- Presses a rubber cable seal into the rear of a motor's terminal box and supports the two cables where they come out.
- Datum: the flat end face of the cable entry; x across from its middle, y up from the box's rim.
- That face is 52 mm wide at most and reaches from y = 5.5 to 29.
- M3 threads, 6 mm deep, at (±22, 18).
- The seal, an oval of 36 × 18.4 mm centred at (0, 18), stands 1.2 mm proud and must be pressed flush.
- Cables: 12 mm at (−7, 18) and 9 mm at (10, 18). They leave straight to the rear and then hang down.
- No more than 15 mm may stand behind the face.
- Dust and water jets (IP65), occasional knocks.
- 8,000 a year.

The plate has to be drawn down until it touches the end face, so that the seal's 1.2 mm is always fully pressed in. It therefore has a flat back and follows the face's outline, 3 mm thick with 3° of draft and a rounded outer edge.

Hanging cables would bend over the edge of a thin plate. A ledge, 28 mm wide, stands 4.5 mm out below them. The cable holes cut into its top, so each sheath lies in a cradle 7.5 mm long. The ledge also stiffens the plate between its two screws.

The holes are 12.5 and 9.5 mm at the seal, 0.5 mm over the sheaths, so that little rubber can squeeze out beside them. They widen outward by 3° a side, which frees the die's cores but doesn't spare the sheath a sharp edge: alone, it would leave a corner of 93° on the ledge's outer face, just where the hanging cables bend. That rim is therefore rounded by 1 mm at both holes, which takes up the last 1 mm of each cradle; the die forms this too. As A380 die casting gives all this to size, nothing is machined; the piece is only painted.

The model, in CadQuery:

```python
"""Clamp plate. Presses the cable seal into the terminal box; the cables rest on its ledge."""

import math
import cadquery as cq

CLEARANCE_HOLE = {3: 3.4, 4: 4.5, 5: 5.5}
BOX_WIDTH = 52
LID_RIM = 11
LID_HIGH = 29
HEAD_LOW = 5.5
CLAMP_T = 3
PORT_HIGH, PORTS, CLAMP_SCREW_Y = 18, ((-7, 12.5), (10, 9.5)), 22  # ports: place across, diameter
LEDGE_WIDTH, LEDGE_TOP, LEDGE_PROUD = 28, 14.5, 4.5
PORT_RIM = 1  # radius on the ledge's outer face, where the hanging cables bend


def tan(degrees):
    return math.tan(math.radians(degrees))


def head_outline():
    """The outline of the cable entry's end face, widest at y = 11."""
    half = BOX_WIDTH / 2
    side = [
        (half - (LID_RIM - HEAD_LOW) * tan(1.5), HEAD_LOW),
        (half, LID_RIM),
        (half - (LID_HIGH - LID_RIM) * tan(1.5), LID_HIGH),
    ]
    corners = side + [(-y, z) for y, z in side[::-1]]
    return (
        cq.Sketch()
        .polygon(corners + corners[:1])
        .vertices("<Y").fillet(3)
        .reset()
        .vertices(">Y").fillet(4)
        .reset()
    )


def port(diameter):
    """What a cable hole takes away: it widens outward by 3 degrees a side and ends in a rounded rim."""
    r, end = diameter / 2, CLAMP_T + LEDGE_PROUD
    setback = PORT_RIM * tan((90 - 3) / 2)  # from the sharp corner to where the rim's arc starts
    arc_low = end - setback * math.cos(math.radians(3))
    return (
        cq.Workplane("XZ")
        .moveTo(0, 0)
        .lineTo(r, 0)
        .lineTo(r + arc_low * tan(3), arc_low)
        .tangentArcPoint((r + end * tan(3) + setback, end), relative=False)
        .lineTo(r + 3, end)
        .lineTo(r + 3, end + 1)
        .lineTo(0, end + 1)
        .close()
        .revolve(360, (0, 0), (0, 1))
    )


plate = (
    cq.Workplane("XY")
    .placeSketch(head_outline())
    .extrude(CLAMP_T, taper=3)
    .faces(">Z").edges().fillet(0.8)
)

ledge_low = HEAD_LOW + 1.2
ledge = (
    cq.Workplane("XY", origin=(0, (ledge_low + LEDGE_TOP) / 2, CLAMP_T))
    .placeSketch(cq.Sketch().rect(LEDGE_WIDTH, LEDGE_TOP - ledge_low).vertices().fillet(1.5).reset())
    .extrude(LEDGE_PROUD, taper=3)
)
plate = plate.union(ledge)

for x, d in PORTS:
    plate = plate.cut(port(d).translate((x, PORT_HIGH, 0)))

screw_holes = (
    cq.Workplane("XY")
    .pushPoints([(-CLAMP_SCREW_Y, PORT_HIGH), (CLAMP_SCREW_Y, PORT_HIGH)])
    .circle((CLEARANCE_HOLE[3] + 0.3) / 2)
    .extrude(CLAMP_T, taper=3)
)

result = plate.cut(screw_holes)
```
